- Ties a float arm and a bumper strap to the upper end of a pool cleaner.
- Datum: the collar's mid-plane, z toward the hose, x from the middle between the tubes.
- Carrier: two ASA sockets at x ±22.5, 37.3 mm across at z −11 and 37.7 at z 11, where a step begins. Permanent joint. Each socket has a tube latch in both its y sides: a springy tongue in a window 10.4 mm wide, from z −8 to 9. It lifts 0.7 mm outward and must stay free.
- Float arm: root 13 mm wide, on a 3 mm pin at x −48.5, z −4.75. The pin holds 20.3 mm between head and clip. The arm swings 90°: it stops with its heel 4.25 mm inward of the pin, and with a flat 3 mm above the pin.
- The float lifts 1.55 N, 115 mm from the pin.
- Strap: plug 18.4 × 5.6 mm at x 49.5, entering 19 mm from below. Its barbs catch 3.6 mm in.
- Sun, chlorine, 30,000 a year.

Both guests hang outside the sockets, so the collar is a pair of sleeves with three oval ribs, 112 × 54 mm, reaching out to them. The ribs are 3.5 mm thick and 9.5 mm apart. They give stiffness without a thick block, which would sink in moulding.

It is ASA like the sockets, so solvent cement joins them. The bores are tapered with 0.15 mm all round and give over 4500 mm² of joint beside the latch windows; the step stops the collar. The cement is a bodied one, which fills the 0.15 mm gap. It goes on the sockets, clear of the windows, or it would lock the latches. The bore leaves 0.9 mm over the edges of the tongues' tips, only 0.2 mm more than their lift, so no cement may stand there.

The arm sits in a notch. Its back wall is the lower stop, and the middle rib the upper one. The block round the notch is 20 mm wide, so the pin has 0.3 mm of end play.

The strap's slot runs through the two lower ribs. The barbs spread behind the lowest one, where the collar is open at the sides. Two mould halves form the ribs and the pin's hole.

The model, in build123d:

```python
"""Collar."""

import math
from build123d import *

TUBE_PITCH = 45
DRAFT, BORE_DRAFT = 1, 0.5
PLAY = 0.25  # running play between mouldings
SLIP = 0.3  # over a size that slides into a moulded seat
DISC_R = 200
GLOBE_SOCKET_START = 496
GLOBE_SOCKET_R = 18.6
COLLAR_AT, COLLAR_PITCH, COLLAR_RIB_T = 514, 9.5, 3.5
COLLAR_HALF = COLLAR_PITCH + COLLAR_RIB_T / 2
COLLAR_SIZE, COLLAR_WALL = (112, 54), 2.7
COLLAR_EYE, COLLAR_BLOCK = 49.5, (54, 10)
ARM_SECTION = (13, 5.4)
ARM_EYE_R = 4
ARM_HEEL = 4.25
ARM_BACK = (COLLAR_PITCH - COLLAR_RIB_T) / 2  # from the pin to the face that meets the collar's middle rib
ARM_PIVOT = (-48.5, COLLAR_AT - COLLAR_PITCH / 2)
PIN_D = 3
STRAP_SOCKET = 2 * COLLAR_PITCH
TANG_W = 18.4
TANG_T = 5.6


def tan(angle):
    return math.tan(math.radians(angle))


def turned(points):
    """A solid of revolution about z from (radius, height) points."""
    with BuildPart() as part:
        with BuildSketch(Plane.XZ):
            Polygon(*points, align=None)
        revolve(axis=Axis.Z)
    return part.part


def across(points, half, plane=Plane.XZ):
    """A side view, drawn out to both sides with draft."""
    with BuildPart() as part:
        with BuildSketch(plane):
            Polygon(*points, align=None)
        extrude(amount=half, both=True, taper=DRAFT)
    return part.part


def rib(outline, plane, thick):
    """A plate with this outline that thins toward both sides, for draft."""
    reach = outline.bounding_box().max.Y + 1
    edge = thick / 2 - reach * tan(0.6)
    with BuildPart() as part:
        extrude(plane * outline, thick, both=True)
        with BuildSketch(Plane(plane.origin, x_dir=plane.y_dir, z_dir=plane.x_dir)):
            Polygon((0, thick / 2), (-reach, edge), (-reach, -edge), (0, -thick / 2), (reach, -edge), (reach, edge), align=None)
        extrude(amount=DISC_R, both=True, mode=Mode.INTERSECT)
    return part.part


def tang_slot(start, end):
    """The slot for a tang of the strap, along z, wider toward end."""
    with BuildPart() as slot:
        with BuildSketch(Plane.XY.offset(start)):
            Rectangle(TANG_T + 0.1, TANG_W + 0.1)
        extrude(amount=end - start, taper=-BORE_DRAFT)
    return slot.part


def socket_outside(s):
    return GLOBE_SOCKET_R + (s - GLOBE_SOCKET_START) * tan(BORE_DRAFT)


def collar_bore():
    low, high = (socket_outside(COLLAR_AT + z) + SLIP / 2 for z in (-COLLAR_HALF, COLLAR_HALF))
    return turned([(0, -COLLAR_HALF - 1), (low, -COLLAR_HALF - 1), (high, COLLAR_HALF - 0.3), (high + 0.3, COLLAR_HALF), (high + 0.3, COLLAR_HALF + 1), (0, COLLAR_HALF + 1)])


def arm_notch():
    """The room for the float arm's root: its floor and its back are the arm's two stops."""
    x, z, width = ARM_PIVOT[0], ARM_PIVOT[1] - COLLAR_AT, ARM_SECTION[0] + 2 * PLAY
    with BuildPart() as notch:
        with BuildSketch(Plane.XY.offset(z + ARM_BACK + 0.05)):
            with Locations((x + ARM_HEEL - 0.05, 0)):
                Rectangle(15, width, align=(Align.MAX, Align.CENTER))
        extrude(amount=-COLLAR_HALF, taper=-BORE_DRAFT)
        with Locations(Plane.XZ * Pos(x, z)):
            Cylinder(ARM_EYE_R + 0.18, width - 0.05)
    return notch.part


def collar_slot():
    """The slot for the strap's upper tang, through the two lower ribs."""
    return Pos(COLLAR_EYE, 0, 0) * tang_slot(STRAP_SOCKET - COLLAR_HALF, -COLLAR_HALF - 1)


sleeve, (reach, half) = GLOBE_SOCKET_R + COLLAR_WALL + 0.2, COLLAR_BLOCK
with BuildPart() as collar:
    with BuildSketch(mode=Mode.PRIVATE) as outline:
        SlotOverall(*COLLAR_SIZE)
    for k in (-1, 0, 1):
        add(rib(outline.sketch_local, Plane.XY.offset(k * COLLAR_PITCH), COLLAR_RIB_T))
    with GridLocations(TUBE_PITCH, 0, 2, 1):
        Cylinder(sleeve, 2 * COLLAR_PITCH)
    # webs at the waist and behind the arm; blocks for the arm's pin and the strap's tang
    for start, end, low in ((-4, 4, -COLLAR_PITCH), (-reach, -TUBE_PITCH / 2 - sleeve + 1, 0)):
        add(across([(start, low), (end, low), (end, COLLAR_PITCH), (start, COLLAR_PITCH)], 1.5))
    for start, end, wide in ((-reach, -TUBE_PITCH / 2 - GLOBE_SOCKET_R + 2, half), (COLLAR_EYE + TANG_T / 2 - 0.5, reach + 0.4, TANG_W / 2 - 1)):
        add(across([(start, -COLLAR_PITCH), (end, -COLLAR_PITCH), (end, 0), (start, 0)], wide))
    with GridLocations(TUBE_PITCH, 0, 2, 1):
        add(collar_bore(), mode=Mode.SUBTRACT)
    add([arm_notch(), collar_slot()], mode=Mode.SUBTRACT)
    with Locations(Plane.XZ * Pos(ARM_PIVOT[0], ARM_PIVOT[1] - COLLAR_AT)):
        Cylinder(PIN_D / 2 + 0.1, 2 * half + 1, mode=Mode.SUBTRACT)

result = collar.part
```
